Tin debris drifts with the gas out of a plasma light source. A steel cone round the light path catches some of it, and eight equal vanes inside the cone must give the tin more surface to settle on.

Positions are along the cone's axis from its large end:
- Cone, 316L: inside radius 324 mm at 0, falling evenly to 189 mm at 450 mm
- Vanes: every 45° round the axis, held by the cone alone
- Light: fills a radius of 211 mm at 0 and 125 mm at 450 mm, and must pass freely
- Load: the vane's own weight, in any position round the axis
- Surroundings: vacuum with hydrogen at about 1.5 mbar, hydrogen plasma and tin
- Quantity: 160 a year

Each vane is a flat strip that stands radially in the cone. A flat shape can be laser-cut from 2 mm sheet without a bend or a tool of its own, and 316L can be welded to the cone of the same steel.

The outer edge follows the cone's inside over its full 450 mm, 0.02 mm short of it, so the vane lies close for welding. The strip is 60 mm deep at the large end and 40 mm at the small end. Its inner edge then runs at radii of 264 and 149 mm, which keeps it 53 and 24 mm outside the light.

Eight vanes with two faces each add 16 × 450 × 50 mm = 0.36 m² to the cone's own 0.76 m².

Sheet of 2 mm is stiff enough. A level vane, held along its outer edge, sees about 0.4 MPa from its own weight where it is 60 mm deep.

The model, in FreeCAD:

```python
"""Vane."""

import FreeCAD as App
import Part
from FreeCAD import Vector

VANE_T = 2
VANE_DEEP = 40
LINER = (450, 390, 660)

long, small, large = LINER
points = [
    Vector(large / 2 - 6.02, -VANE_T / 2, 0),
    Vector(small / 2 - 6.02, -VANE_T / 2, long),
    Vector(small / 2 - 6 - VANE_DEEP, -VANE_T / 2, long),
    Vector(large / 2 - 6 - 1.5 * VANE_DEEP, -VANE_T / 2, 0),
]
outline = Part.Face(Part.makePolygon(points + points[:1]))

result = outline.extrude(Vector(0, VANE_T, 0))
Part.show(result)
```
